An eccentric pin with 0.3 mm throw sets how far the jaws of a bench crimper close, and a small part must lock it to the lever it passes through, in steps that move the eccentric by less than 0.1 mm. The pin's end is 6.97 mm in diameter with two flats 5.5 mm apart, a clip of 11 mm outside diameter sits 1.72 mm from the lever's face, and an M2.5 cap screw, 4 mm long, enters a thread in the 3 mm thick lever 8.5 mm from the pin's axis. The crimping load tries to turn the pin with about 4 N·m, 25 times a minute; a fitter changes the setting by hand with the guard off, and 1,000 are needed per year.

Fine steps from a single lock screw are the main demand. A flat disc of 8.5 mm radius has its rim on the screw's centre, with 2.7 mm notches that fit round the M2.5 thread while the screw's head clamps the rim.

There are 11 notches, 32.7° apart. The hole has two flats, so the disc can also go on turned by half a turn. As 11 is odd, that puts the notches midway between their former places and gives steps of 16.4°. Each moves the eccentric by at most 2 × 0.3 × sin 8.2° = 0.09 mm. More notches would have done the same, but would narrow the 2.1 mm lands under the screw's head.

The disc is cut by laser from hardened spring steel strip and blackened. The 4 N·m acts on two short flats, which would bruise soft sheet, and pushes on the screw with 4,000 / 8.5 = 470 N. At 1.52 mm thick it fits under the clip with 0.2 mm to spare. The hole has 0.1 mm of play across the flats.

The part in FreeCAD (millimetres):

```python
"""Setting disc. The lock screw stands in one of its notches."""

import FreeCAD as App
import Part
from FreeCAD import Vector

FAR_JOURNAL_D = 7
PIN_FLATS = 5.5
DISC_R, DISC_T, DISC_PLAY = 8.5, 1.52, 0.1
NOTCHES, NOTCH_D = 11, 2.7  # an odd number, so the disc refitted half round gives half steps
LOCK_ANGLE = 90  # the first notch lies on the centre line between the hole's flats

disc = Part.makeCylinder(DISC_R, DISC_T)
notch = Part.makeCylinder(NOTCH_D / 2, DISC_T, Vector(DISC_R, 0, 0))
notches = [
    notch.rotated(Vector(0, 0, 0), Vector(0, 0, 1), LOCK_ANGLE + i * 360 / NOTCHES)
    for i in range(NOTCHES)
]

bore_width = PIN_FLATS + DISC_PLAY
bore = Part.makeCylinder((FAR_JOURNAL_D + 2 * DISC_PLAY) / 2, DISC_T).common(
    Part.makeBox(bore_width, 2 * DISC_R, DISC_T, Vector(-bore_width / 2, -DISC_R, 0))
)

result = disc.cut(notches).cut(bore)
Part.show(result)
```
